When the operator of a stair-climbing truck presses the handle down, the whole loaded machine tips onto two wheel rockers, and this part holds both of their pivots. Measured from the machine's middle, it passes two 2 mm chassis plates with inner faces at 88 mm on either side and offers flat seats at 172.5 mm on the right and 149 mm on the left, each for a 2.5 mm sheet and an M10 pivot screw reaching 15 mm in. Each rocker's wheels push up with 910 N, 25.5 mm beyond its seat. The space between the plates is free along this line; 300 are made a year for outdoor use.

Two separate stubs would put their bending into 2 mm plates. One bar right through lets the two sides balance each other, and the plates carry little more than the upward force.

The right side is worst. The load acts 198 mm from the middle and the plate's outer face is at 90, so 910 × 0.108 = 98 N m. An 18 mm bar has 573 mm³, which gives 172 MPa. S355 leaves a factor of 2, where S235 would leave 1.4.

The bar is 321.5 mm long and reaches further to the right, as the seats do. It has one diameter throughout, so the work is facing, chamfering and tapping. Each end has an M10 thread 20 mm deep, 5 mm more than the screw uses. It is welded where it passes the plates.

The part in build123d (millimetres):

```python
"""Rocker axle."""

import math
from build123d import *

LEAD = 0.5  # lead-in chamfer of bores and shaft ends
PITCHES = {3: 0.5, 4: 0.7, 5: 0.8, 6: 1, 8: 1.25, 10: 1.5, 12: 1.75}
OUTER_X = {1: 172.5, -1: 149}
STUB_D = 18


def polar(r, angle, about=(0, 0)):
    return about[0] + r * math.cos(math.radians(angle)), about[1] + r * math.sin(math.radians(angle))


def bearing_to(a, b):
    return math.degrees(math.atan2(b[1] - a[1], b[0] - a[0]))


PIVOT_TAP = (10, 20)


def tangents(circles):
    """For each circle (x, y, r) of a loop, the way in which the line to the next one leaves it; r < 0 is a hollow."""
    return [bearing_to(a, b) + math.degrees(math.asin((a[2] - b[2]) / math.dist(a[:2], b[:2])))
            for a, b in zip(circles, [*circles[1:], circles[0]])]


def wrap(*circles):
    """The face inside a band laid anticlockwise round circles (x, y, r)."""
    ways, edges = tangents(circles), []
    for k, (x, y, r) in enumerate(circles):
        come, go, after = ways[k - 1], ways[k], circles[(k + 1) % len(circles)]
        sweep = (go - come) % 360 - 360 * (r < 0)
        if r:
            edges.append(Edge.make_three_point_arc(*(polar(r, come - 90 + sweep * f, (x, y)) for f in (0, 0.5, 1))))
        edges.append(Edge.make_line(polar(r, go - 90, (x, y)), polar(after[2], go - 90, after[:2])))
    return Face(Wire(edges))


def corner(before, at, after, r):
    """The circle that rounds a corner, as wrap takes it."""
    come = bearing_to(before, at)
    turn = (bearing_to(at, after) - come + 180) % 360 - 180
    return (*polar(r / math.cos(math.radians(turn / 2)), come + turn / 2 + math.copysign(90, turn), at[:2]), math.copysign(r, turn))


def outline(*corners):
    """The face inside corners (x, y) or (x, y, radius)."""
    area = sum(a[0] * b[1] - a[1] * b[0] for a, b in zip(corners, [*corners[1:], corners[0]]))
    corners = corners if area > 0 else corners[::-1]
    return wrap(*(corner(corners[k - 1], c, corners[(k + 1) % len(corners)], c[2] if len(c) > 2 else 0) for k, c in enumerate(corners)))


def stepped(steps, inside=False, lead=LEAD):
    """The (radius, z) line of a stepped shaft or bore, its standing corners chamfered."""
    way, z, line = -1 if inside else 1, steps[0], []
    radii = [None, *(d / 2 for d, _ in steps[1:]), None]
    for k, (d, end) in enumerate(steps[1:], 1):
        a, b = (lead if other is None else max(0, min(lead, way * (d / 2 - other) / 2)) for other in (radii[k - 1], radii[k + 1]))
        a, b = (min(c, (end - z) * 0.4) for c in (a, b))
        line += [(d / 2 - way * a, z)] * bool(a) + [(d / 2, z + a), (d / 2, end - b)] + [(d / 2 - way * b, end)] * bool(b)
        z = end
    return line


def half_section(outer, inner=None):
    """The face to revolve about Z, between two (radius, z) lines."""
    return Plane.XZ * outline(*outer, *(inner or [(0, outer[0][1]), (0, outer[-1][1])])[::-1])


def drill_depth(thread, depth):
    return depth + 3 * PITCHES[thread]


def tapped(thread, depth):
    """A blind tapped hole, down from z = 0, with the drill's run-on and point."""
    core, floor = (thread - PITCHES[thread]) / 2, drill_depth(thread, depth)
    return Solid.revolve(Plane.XZ * outline((0, 0), (thread / 2, 0), (thread / 2, -depth), (core, -depth), (core, -floor), (0, -floor - 0.6 * core)), 360, Axis.Z)


ROCKER_AXLE = (-OUTER_X[-1], (STUB_D, OUTER_X[1]))
steps = ROCKER_AXLE
tap = PIVOT_TAP
both = True
lead = LEAD

with BuildPart() as p:
    revolve(half_section(stepped(steps, lead=lead)), Axis.Z)
    with Locations(Pos(0, 0, steps[-1][1]), *[Pos(0, 0, steps[0]) * Rot(180, 0, 0)] * both):
        add(tapped(*tap), mode=Mode.SUBTRACT)

result = p.part
```
